- Closes the air outlet of a solvent-waste cap in storage. In use it is taken out and a filter takes its place.
- Port, from its mouth inward: GL14 thread, 14 x 2.5, crests at 12.5, to 8.5 deep. A cone at 30° to the axis then narrows from 12.3 to 11.3, and a smooth 11.3 bore runs unbroken to 13.2 deep.
- Seal: a bought FFKM O-ring, 8 bore and 2 cord, squeezed 15 to 25%. It must not scrape on the thread.
- Closed by hand with 0.5 N m against a firm stop.
- Vapour of water, alcohols and acetonitrile, 0 to 80 °C, 50 mbar.
- One per cap, 2,000 a year.

The O-ring has to lie in the smooth bore, which is only full between 9.4 and 13.2 deep. The plug's own cone stops on the port's cone and puts the groove from 9.5 to 12.0.

The groove floor is 8 across. In the 11.3 bore that leaves 1.65 for a 2 mm cord, a squeeze of 17.5%. At 2.5 wide the groove is 76% full, so the ring has room to swell. On the plug the ring measures 12 outside and passes the 12.5 crests untouched. The land beside it is 11.1, and a 9.6 nose leads in.

The thread is a flat-floored helical groove that takes the port's ridge.

The knob is 20 across and 5 high, with 48 serrations 0.35 deep: 0.5 N m takes 25 N at each side. It stays about 5 mm off the port's mouth, so the cone always stops the plug.

PTFE resists the vapour and turns cleanly from rod.

The part in CadQuery (millimetres):

```python
"""Vent plug, with heights from its tip up to the knob. Closed, it has the port's mouth at 15.7."""

from math import radians, tan
import cadquery as cq

GL14 = (14, 2.5)
GL14_CORE = 12.3
GL14_FLANKS, GL14_ROOT = 60, 0.8  # its groove is flat-floored, and takes the standard's round ridge inside it
VENT_SEAT_D = 11.3
VENT_CONE = 30
VENT_NOSE_D, VENT_NOSE_H, GROOVE_Z, GROOVE_W = 9.6, 1.5, 3.7, 2.5
LAND_D = VENT_SEAT_D - 0.2
VENT_CONE_Z, VENT_NECK_Z, KNOB_Z = GROOVE_Z + GROOVE_W, 18, 21
VENT_NECK_D = GL14_CORE - 0.1
KNOB_D, KNOB_H, SERRATIONS, SERRATION_D, SERRATION_DEPTH = 20, 5, 48, 1, 0.35
O_RING_BORE = 8
EDGE = 0.5


def slope(degrees):
    return tan(radians(degrees))


def vent_cone_h(d):
    """The length of the vent's cone, from the thread's core down to that diameter."""
    return (GL14_CORE - d) / 2 / slope(VENT_CONE)


VENT_THREAD_Z = VENT_CONE_Z + vent_cone_h(LAND_D)


def section(*points):
    """Half a section about z, from (diameter, height) corners."""
    return cq.Workplane("XZ").polyline([(d / 2, z) for d, z in points]).close()


def gl14_groove():
    """One turn of the groove of a GL14 neck."""
    mouth = GL14_ROOT + 2 * slope(GL14_FLANKS / 2)
    helix = cq.Wire.makeHelix(GL14[1], GL14[1], GL14_CORE / 2)
    return section(
        (GL14_CORE, -GL14_ROOT / 2), (GL14_CORE + 2, -mouth / 2), (GL14_CORE + 2, mouth / 2), (GL14_CORE, GL14_ROOT / 2)
    ).sweep(cq.Workplane(obj=helix), isFrenet=True)


top = KNOB_Z + KNOB_H
plug = section(
    (0, 0), (VENT_NOSE_D - 2 * EDGE, 0), (VENT_NOSE_D, EDGE), (VENT_NOSE_D, VENT_NOSE_H),
    (LAND_D - EDGE, VENT_NOSE_H), (LAND_D, VENT_NOSE_H + EDGE / 2), (LAND_D, GROOVE_Z), (O_RING_BORE, GROOVE_Z),
    (O_RING_BORE, VENT_CONE_Z), (LAND_D, VENT_CONE_Z), (GL14_CORE, VENT_THREAD_Z), (GL14[0], VENT_THREAD_Z + 1), (GL14[0], VENT_NECK_Z),
    (VENT_NECK_D, VENT_NECK_Z), (VENT_NECK_D, KNOB_Z), (KNOB_D - 2 * EDGE, KNOB_Z), (KNOB_D, KNOB_Z + EDGE),
    (KNOB_D, top - EDGE), (KNOB_D - 2 * EDGE, top), (0, top),
).revolve()

groove = gl14_groove()
for k in range(5):
    plug = plug.cut(groove.translate((0, 0, VENT_CONE_Z + k * GL14[1])))

serrations = (
    cq.Workplane("XY", origin=(0, 0, KNOB_Z))
    .polarArray((KNOB_D + SERRATION_D) / 2 - SERRATION_DEPTH, 0, 360, SERRATIONS)
    .circle(SERRATION_D / 2)
    .extrude(KNOB_H)
)

result = plug.cut(serrations)
```
